A toy robot's left thigh is screwed together from outside, and the screw heads show. A coloured cover is to hide them and give the leg an armoured look. X runs backward from the hip's axis, Y up from the floor, Z outward from the thigh's middle plane; mm.

- Screw wells to hide: 5.4 across at the thigh's face, at (−20, 141) and (0, 153).
- The thigh's face is crowned. Its crest stands at Z 21 from Y 136 to 149, and falls to 20 at Y 163 and 19 at Y 173.
- The thigh offers a hole for a 2.3 × 8 tapping screw at (−9, 135), and a locating hole at (−7, 159), which narrows from 2.56 at the face to 2.52 at 2 mm deep.
- The cover must come off for repairs, and must not turn or lift under a child's fingers.
- 60,000 a year.

The cover's underside follows the thigh's crown with 0.05 mm of clearance, so no edge stands open for a fingernail. It is a green ABS moulding, coloured right through, which saves painting.

One screw is enough, because a 2.4 mm peg reaches 2 mm into the locating hole and stops the cover turning. The screw's head sinks halfway into a 5 mm well, above a floor of about 1.3 mm. The two holes are 24 mm apart, which keeps the turning play small. Only the screw holds the cover down, so whether its upper end can be lifted is to be tested.

The outline, about 33 by 46 mm, reaches over both wells. The cover stands 3 mm off the thigh, enough to read as a separate plate of armour. A panel sunk by 0.7 mm leaves a raised rim round it.

The part in build123d (millimetres):

```python
"""Left thigh cover."""

import math
from bisect import bisect
from functools import cache
from itertools import accumulate
from build123d import *

RELIEF = 0.7
DRAFT = 1.5
PILOT_D = 1.9
CLEAR_D = 2.6
WELL_D = 5.0
PEG_D = 2.4
THIGH = [(118, -39, 11, 20, 20, 2.9), (124, -38.5, 12, 20.5, 20.5, 2.9), (136, -35, 15, 21, 20.5, 2.9), (149, -29.5, 19, 21, 19.5, 2.9), (163, -22.5, 21, 20, 19, 3),
         (173, -16, 20, 19, 19, 3.2), (178.5, -10, 16, 15, 17, 3), (181, -5, 11, 11, 14, 2.8)]
THIGH_FLAT, THIGH_LEDGE = 16, 145  # the flat that faces the pelvis, and the height at which it slopes out again
COVER, COVER_T = [(-6, 174), (-12, 167), (-24, 144), (-23, 134), (-11, 128), (1, 134), (8, 160), (7, 173)], 3
COVER_PANEL = [(-4, 168), (-18, 143), (-17, 136), (-10, 130.5), (-3, 135), (3, 160), (2, 168)]  # sunk inside its rim
COVER_SCREW, COVER_SEAT, COVER_PEG = (-9, 135), 22.3, (-7, 159)


def tan(degrees):
    return math.tan(math.radians(degrees))


def polar(radius, degrees, centre=(0, 0)):
    return centre[0] + radius * math.cos(math.radians(degrees)), centre[1] + radius * math.sin(math.radians(degrees))


def post(at, d, z0, z1, draft=0.0):
    """A round post or hole along Z, d across at z0, narrowing toward z1 by the draft."""
    plane = Plane((at[0], at[1], z0), x_dir=(1, 0, 0), z_dir=(0, 0, z1 - z0))
    high = abs(z1 - z0)
    return Solid.make_cone(d / 2, d / 2 - high * tan(draft), high, plane) if draft else Solid.make_cylinder(d / 2, high, plane)


def grown(points, by):
    """A polygon with every side moved outward."""
    way = by * math.copysign(1, sum(a[0] * b[1] - a[1] * b[0] for a, b in zip(points, [*points[1:], points[0]])))
    normals = [Vector(b[1] - a[1], a[0] - b[0]).normalized() for a, b in zip(points, [*points[1:], points[0]])]
    return [tuple(Vector(p) + (m + n) * (way / (1 + m.dot(n))))[:2] for p, m, n in zip(points, [normals[-1], *normals], normals)]


def outline(points, z=0.0, radius=0.0):
    wire = Wire.make_polygon([(x, y, z) for x, y in points])
    return Face(wire).fillet_2d(radius, wire.vertices()).outer_wire() if radius else wire


def prism(points, z0, z1, draft=1.0, radius=0.0, grow=0.0):
    """A polygon at z0 carried to z1, narrowing by the draft; grow moves its sides outward first."""
    less = abs(z1 - z0) * tan(draft)
    if not draft:
        return Solid.extrude(Face(outline(grown(points, grow), z0, radius and max(radius + grow, 0.3))), (0, 0, z1 - z0))
    return Solid.make_loft([outline(grown(points, by), z, radius and max(radius + by, 0.3)) for by, z in ((grow, z0), (grow - less, z1))], ruled=True)


def oblong(x0, x1, y0, y1):
    return [(x0, y0), (x1, y0), (x1, y1), (x0, y1)]


def above(shape, z=0.0):
    return shape.split(Plane.XY.offset(z), Keep.TOP)


def between(shape, axis, a, b, draft=DRAFT):
    """What lies between two planes across X or Y, which both lean inward by the draft; None leaves that end alone."""
    unit = getattr(Axis, axis).direction
    for at, way in ((a, 1), (b, -1)):
        if at is not None:
            shape = shape.split(Plane(unit * at, z_dir=unit * way - Vector(0, 0, tan(draft))), Keep.TOP)
    return shape


def even(rows, step):
    """Rows at even steps, on curves that pass through the given ones and never overshoot them."""
    steps = [math.hypot(b[0] - a[0], max(abs(v - u) for u, v in zip(a[1:4], b[1:4]))) for a, b in zip(rows, rows[1:])]
    rates = [[(v - u) / h for u, v in zip(a, b)] for a, b, h in zip(rows, rows[1:], steps)]
    slopes = [rates[0], *([2 * p * q / (p + q) if p * q > 0 else 0 for p, q in zip(a, b)] for a, b in zip(rates, rates[1:])), rates[-1]]
    out, count = [], max(round(sum(steps) / step), 4) + 1
    for i in range(count):
        s, k = i * sum(steps) / (count - 1), 0
        while k < len(steps) - 1 and s > steps[k]:
            s, k = s - steps[k], k + 1
        t, h = s / steps[k], steps[k]
        out.append([(1 + 2 * t) * (1 - t) ** 2 * a + t * (1 - t) ** 2 * h * p + t * t * (3 - 2 * t) * b + t * t * (t - 1) * h * q
                    for a, b, p, q in zip(rows[k], rows[k + 1], slopes[k], slopes[k + 1])])
    return out


def arch(x0, x1, high, n, crest):
    """Thirteen evenly spaced (x, z) of a half section that rises from 1 under the parting. n: 2 an ellipse, 3 full."""
    fine = []
    for k in range(241):
        c, s = math.cos(k * math.pi / 240), abs(math.sin(k * math.pi / 240)) ** (2 / n) if 0 < k < 240 else 0
        half = x1 - crest if c > 0 else crest - x0
        fine.append(Vector(crest + (half - min(tan(DRAFT) * high, half / 2) * s) * math.copysign(abs(c) ** (2 / n), c), (high + 1) * s - 1))
    run = [0, *accumulate((b - a).length for a, b in zip(fine, fine[1:]))]
    spots = [(bisect(run, s := run[-1] * k / 12) - 1, s) for k in range(1, 12)]
    return [fine[0], *(fine[i] + (fine[i + 1] - fine[i]) * ((s - run[i]) / (run[i + 1] - run[i])) for i, s in spots), fine[-1]]


def hood(arc, origin, across, up):
    """A closed section in the plane that across and up span: a spline through the arc's points, and its base."""
    points, pace = [origin + across * p.X + up * p.Y for p in arc], (arc[1] - arc[0]).length
    ways = [(up * way - across * tan(DRAFT)) * pace for way in (1, -1)]
    return Wire([Edge.make_spline(points, ways, parameters=list(range(len(points))), scale=False), Edge.make_line(points[-1], points[0])])


def body(rows, side=1, inset=0.0, crest=None, step=7):
    """The half above XY of a smooth solid lofted along Y, with the heights of that side. inset gives the same form so much further in.
    Both end faces lean by the draft."""
    rows = even([(y, x0, x1, high if side > 0 else low, n) for y, x0, x1, high, low, n in rows], step)
    sections = []
    for k, (y, x0, x1, high, n) in enumerate(rows):
        a, b = rows[max(k - 1, 0)], rows[min(k + 1, len(rows) - 1)]
        run = b[0] - a[0]
        slant = [math.atan2(way * (b[i] - a[i]), run) for i, way in ((1, -1), (2, 1), (3, 1))]
        mean = sum(slant) / 3
        along = inset * math.sin(mean) * 0.9
        by = [inset * min((1 - math.sin(mean) * math.sin(t)) / math.cos(t), 1.6) for t in slant]
        x0, x1, high, y = x0 + by[0], x1 - by[1], high - by[2], y + along
        lean = tan(DRAFT) * (1 - 2 * k / (len(rows) - 1))
        points = arch(x0, x1, high, n, (x0 + x1) / 2 if crest is None else crest)
        sections.append(hood(points, Vector(0, y), Vector(1, 0), Vector(0, lean, 1)))
    solid = above(Solid.make_loft(sections))
    return between(solid, "Y", rows[0][0] + inset, rows[-1][0] - inset) if inset > 0 else solid


def roof(room, at, radius=PILOT_D / 2):
    """The height of a form's upper face at a place: the lowest of four points on a circle of that radius, or the place itself if the radius is 0."""
    spots = [polar(radius, a, at) for a in range(0, 360, 90)]
    return min(max(p.Z for p, _ in room.find_intersection_points(Axis((*spot, 0), (0, 0, 1)))) for spot in spots)


def cut(*shapes):
    add(shapes, mode=Mode.SUBTRACT)


@cache
def thigh_form(side, inset=0.0):
    form = body(THIGH, side, inset)
    return form if side > 0 else form.cut(prism(oblong(-45, 30, THIGH_LEDGE, 190), THIGH_FLAT - inset, 24, -45, grow=inset * tan(22.5)))


@cache
def make_left_thigh_cover():
    with BuildPart() as part:
        add(thigh_form(1, -COVER_T) & prism(COVER, 8, 27, 2, 4, 0.8))
        cut(thigh_form(1, -0.05), prism(COVER_PANEL, 18, 27, -5, 2.5).cut(thigh_form(1, RELIEF - COVER_T)))
        add(post(COVER_PEG, PEG_D, (top := roof(thigh_form(1), COVER_PEG, 0)) + 1, top - 2))
        cut(post(COVER_SCREW, WELL_D, COVER_SEAT, 30, -3), post(COVER_SCREW, CLEAR_D, 15, 30))
    return part.part


result = make_left_thigh_cover()
```
